On the rim of a mains winding, 44.15 mm in radius, the first and last turns lie side by side with 230 V between them. This part insulates them from what lies on top. Distances run counter-clockwise from the mains exit, at 46 mm radius; heights are from the middle plane. The gap between those turns is 5 mm wide and centred at 33 mm. Three solder joints in 3.1 mm sleeves lie from 32 to 46 mm, at heights between -6.6 and +6.8 mm, and their wires loop out to 49.6 mm, where they lie at heights up to ±10.7 mm. Two of these wires are the winding's own ends: the start comes up at 29.5 mm and height -13 mm, the finish at 36.5 mm and height +13 mm, and each slants from there to its loop. A thermal fuse from 14.75 to 22.25 mm, at heights -8.15 to +0.15 mm, must touch the winding directly. A flat lead sleeve ends at 26 mm, at height +5 mm. The winding reaches about 100 °C. 20,000 are needed yearly.

Everything that carries mains here must rest on insulation, except the fuse, which has to feel the copper. A flat sheet that bends round the rim does this, so I use self-adhesive polyester, 0.3 mm thick, cut on a steel-rule die.

A height of 24 mm leaves more than 1 mm beyond the wire loops at top and bottom. The pad starts with that height, and further on it is 28 mm high, for the winding's two ends. It runs from 13.5 to 51 mm, past the end of the loops and back under the foot of the lead sleeve. Measured on the winding itself, that is a strip 36 mm long.

Those ends come up 1 mm outside the 24 mm and slant in slowly. With a straight lower edge at -12 mm, the start would still lie just off the film where it meets the last turns, at 35.5 mm and height -12.2 mm, with only enamel against 230 V, and it would be wholly on the film only from 39 mm. So the lower edge steps down to -14 mm from 31 mm on. That is 1.5 mm past the place where the start comes up, and within the gap: the start is on the film 4.5 mm before it meets the last turns, and crosses onto them with 1.5 mm of film below it. With a straight upper edge, the finish would be wholly on the film only from 43 mm. Until then it would cross just its own end of the winding, with less than 230 V between them, but it too must rest on insulation, so the upper edge steps up to +14 mm from 38 mm on, again 1.5 mm past the wire.

One corner is notched, 13 mm high and nearly 10 mm long, from the lower edge up to height +1 mm. The fuse sits in the notch with about 1 mm to spare above it and beside it. Without the notch, the film would lie between the fuse and the heat it must sense, and the fuse would stand 0.3 mm higher under the later windings.

The part in CadQuery (millimetres):

```python
"""Exit pad. Covers the primary's first and last turns, under the sleeve's foot, the joints and the loops.

Drawn with its start on +x, which stands for 13.5 mm from the mains exit; z = 0 is the middle plane.
"""

import cadquery as cq
from math import degrees

CORE_OD = 82
CAPPED = 1.55  # what the caps add to each wall of the core, with play and draft
RIM = CORE_OD / 2 + CAPPED
PRIMARY = (2.9, 1.6)
LAP_S = 13.5
PAD_END, PAD_H, PAD_T = 51, 24, 0.3
NOTCH_L, NOTCH_H = 10, 13  # where the pad leaves the primary free for the fuse
STEP_H = 2  # each edge steps out by this, to lie under the winding's start or finish as it slants in
START_STEP_S, FINISH_STEP_S = 31, 38  # where the lower and the upper edge step out, 1.5 mm past the wire
SLEEVE_T = 3.1
PAD_R = RIM + PRIMARY[1]
MAINS_R = PAD_R + PAD_T + SLEEVE_T / 2


def arc(length):
    return degrees(length / MAINS_R)


def band(radius, thickness, height, angle):
    """A die-cut strip laid round the rim, from +x onward."""
    return (
        cq.Workplane("XZ")
        .moveTo(radius + thickness / 2, 0)
        .rect(thickness, height)
        .revolve(angle, (0, 0, 0), (0, 1, 0))
    )


notch = band(PAD_R, PAD_T, NOTCH_H, arc(NOTCH_L)).translate((0, 0, (NOTCH_H - PAD_H) / 2))
# Before the steps, the corners are cut away to let the winding's ends come up
below = band(PAD_R, PAD_T, STEP_H, arc(START_STEP_S - LAP_S)).translate((0, 0, -(PAD_H + STEP_H) / 2))
above = band(PAD_R, PAD_T, STEP_H, arc(FINISH_STEP_S - LAP_S)).translate((0, 0, (PAD_H + STEP_H) / 2))
pad = band(PAD_R, PAD_T, PAD_H + 2 * STEP_H, arc(PAD_END - LAP_S)).cut(below).cut(above).cut(notch)

result = pad
```
